On top of a ball launcher's column, a servo swings the throwing head from side to side. This piece roofs the column and holds servo, bearing and cover in line. Datum: pan axis and the column's top face; y back, heights up.

- Column: 2.9 mm screws at (±29.3, 22) and (±29.3, 86).
- Head pin: 8 mm, rises through on the axis. Its gear, an 11-tooth sector of a 51-tooth wheel of module 1, starts at height 5.5.
- Servo: tabs rest at height 23.5, with 4.2 mm holes at (±24, 27.6) and (±24, 37.6). Its shaft, at (−10, 32.6), carries a 17-tooth pinion. The centre distance must be kept.
- Cover: rim 88 by 111 mm, y −12 to 99, corner radius 8, wall 2. Its 2.9 mm screws are at (±20, 64), seats at height 54.1.
- The servo's plug goes into a socket at (0, 78). The socket's housing, 5 by 10.5 mm, stands up from the column through this piece, to height 5.
- Load: 39 N at the pinion's teeth, either way.
- 4,000 a year.

The bearing and the servo's seat must share one piece, or the gears' distance would depend on a joint. An ABS moulding, 2.5 mm thick, gives both from one tool.

The centre distance is 34.1 mm, 0.1 mm more than the pitch circles ask. Play at the pin (0.15 mm) and at the pegs (0.05 mm) can bring it down to 33.9 mm. The teeth are cut with 0.16 mm of backlash, of which 0.16 − 2 × 0.1 × tan 20° = 0.09 mm is then left, so they don't bind. Screws in 4.2 mm holes would let the servo shift. Two 4.1 mm pegs on one diagonal therefore locate it, and two screws on the other hold it down.

The head's pin turns in an 8.3 mm bore. A boss lengthens this bearing to 5.2 mm and ends 0.3 mm below the gear.

The cover's posts are over 50 mm tall. Solid, they would sink and cool slowly, so they are cored from below, with a pilot hole from above. The servo's posts are cored likewise.

A low lip inside the edge centres the cover. A 14 mm hole clears the socket for the servo's plug, which is 11.6 mm across its corners.

The part in FreeCAD (millimetres):

```python
"""Pan deck. Roofs the column: upper bearing of the head's pin, posts for the servo and for the cover. Two pegs locate the servo, and so the gears' mesh."""

import math
import FreeCAD as App
import Part
from FreeCAD import Vector

BORE_Z = 969
PAN_Y = 0
FEED_Y, FEED_Z = 28, 574  # origin of the column's own coordinates: y from the pan axis, height from the floor
FINE_DRAFT = 0.6
WALL = 2.5
THIN_WALL = 2
PILOT_D = 2.3
CLEAR_D = 3.2
BOSS_D = 5.8
BORE_V, PAN_U = BORE_Z - FEED_Z, PAN_Y - FEED_Y
COLUMN_TOP = BORE_V + 26
DECK_SCREWS = [(u, 29.3) for u in (-6, 58)]
SERVO_SOCKET_AT = (50, COLUMN_TOP - 3)
MESH_PLAY = 0.1
PAN_MODULE = 1
SECTOR_TEETH = 51
SERVO_TEETH = 17
SERVO_X = -10
SERVO_TAB_Z = 23.5
PAN_GEAR_Z = 5.5
SERVO_Y = math.sqrt((PAN_MODULE * (SECTOR_TEETH + SERVO_TEETH) / 2 + MESH_PLAY) ** 2 - SERVO_X ** 2)
SERVO_SCREWS, SERVO_PEGS = ([(x * 24, SERVO_Y + x * y * 5) for x in (-1, 1)] for y in (1, -1))
SERVO_HOLE_D = 4.2
CAP_POSTS, DECK_HOLE_D = [(side * 20, 64) for side in (-1, 1)], 14
CAP_FRONT, CAP_BACK, CAP_H = -12, 99, 57
CAP_ROWS = ((0, 44, 0), (19, 43, 0.8), (38, 40, 2.5), (CAP_H, 34.5, 6))  # height, half width, set-back of front and back
PAN_PIN_D = 8


def slope(angle):
    return math.tan(math.radians(angle))


def rod(d, start, end, angle=0):
    """A round post or core pin, d across at height start, drafted likewise."""
    base, direction, h = Vector(0, 0, start), Vector(0, 0, end - start), abs(end - start)
    if angle:
        return Part.makeCone(d / 2, d / 2 - h * slope(angle), h, base, direction)
    return Part.makeCylinder(d / 2, h, base, direction)


def boss(d, tip, root):
    return rod(d, tip, root, -FINE_DRAFT)


def core_pin(d, mouth, floor):
    return rod(d, mouth, floor, FINE_DRAFT)


def peg(d, root, h):
    """A locating peg, with a lead-in."""
    lead_in = Part.makeCone(d / 2, d / 2 - 0.6, 0.6, Vector(0, 0, root + h - 0.6))
    return rod(d, root, root + h - 0.6).fuse(lead_in)


def cap_plan(wall=0, z=0):
    half, r = CAP_ROWS[0][1], 8 - wall
    x = half - wall - r
    y0, y1 = CAP_FRONT + wall + r, CAP_BACK - wall - r
    centres = [(x, y1), (-x, y1), (-x, y0), (x, y0)]
    arcs = [Part.makeCircle(r, Vector(cx, cy, z), Vector(0, 0, 1), i * 90, i * 90 + 90)
            for i, (cx, cy) in enumerate(centres)]
    edges = []
    for arc, following in zip(arcs, arcs[1:] + arcs[:1]):
        edges.append(arc)
        edges.append(Part.makeLine(arc.valueAt(arc.LastParameter), following.valueAt(following.FirstParameter)))
    return Part.Wire(edges)


def placed(shape, spots):
    return [shape.translated(Vector(x, y, 0)) for x, y in spots]


DECK_SCREW_SPOTS = [(side * w, u - PAN_U) for u, w in DECK_SCREWS for side in (-1, 1)]
CAP_SEAT = WALL + CAP_H - 3.4 - THIN_WALL

plate = Part.Face(cap_plan()).extrude(Vector(0, 0, WALL))
plate = plate.makeChamfer(1.5, [e for e in plate.Edges if e.CenterOfMass.z < 0.01])

# the rim narrows upwards on both its sides
rim_h = 2.5
taper = rim_h * slope(3)
outer, inner = THIN_WALL + 0.3, THIN_WALL + 1.8
rim = Part.makeLoft([cap_plan(outer, WALL), cap_plan(outer + taper, WALL + rim_h)], True, True)
rim = rim.cut(Part.makeLoft([cap_plan(inner, WALL), cap_plan(inner - taper, WALL + rim_h)], True, True))

solids = [rim, boss(PAN_PIN_D + 4, PAN_GEAR_Z - 0.3, WALL)]
solids += placed(boss(BOSS_D, SERVO_TAB_Z, WALL), SERVO_SCREWS + SERVO_PEGS)
solids += placed(peg(SERVO_HOLE_D - 0.1, SERVO_TAB_Z, 3), SERVO_PEGS)
solids += placed(boss(7.5, CAP_SEAT, WALL), CAP_POSTS)
part = plate.multiFuse(solids).removeSplitter()

holes = [rod(PAN_PIN_D + 0.3, 0, PAN_GEAR_Z)]
holes += placed(core_pin(PILOT_D + 0.05, SERVO_TAB_Z, SERVO_TAB_Z - 10), SERVO_SCREWS)
holes += placed(boss(PILOT_D + 0.3, SERVO_TAB_Z - 11.5, 0), SERVO_SCREWS)
holes += placed(boss(PILOT_D + 0.1, SERVO_TAB_Z - THIN_WALL, 0), SERVO_PEGS)
holes += placed(boss(4.2, CAP_SEAT - 9, 0), CAP_POSTS)
holes += placed(core_pin(PILOT_D, CAP_SEAT, CAP_SEAT - 10), CAP_POSTS)
holes += placed(rod(CLEAR_D, 0, WALL), DECK_SCREW_SPOTS)
holes += placed(rod(DECK_HOLE_D, 0, WALL), [(0, SERVO_SOCKET_AT[0] - PAN_U)])
for hole in holes:
    part = part.cut(hole)

result = part.removeSplitter()
Part.show(result)
```
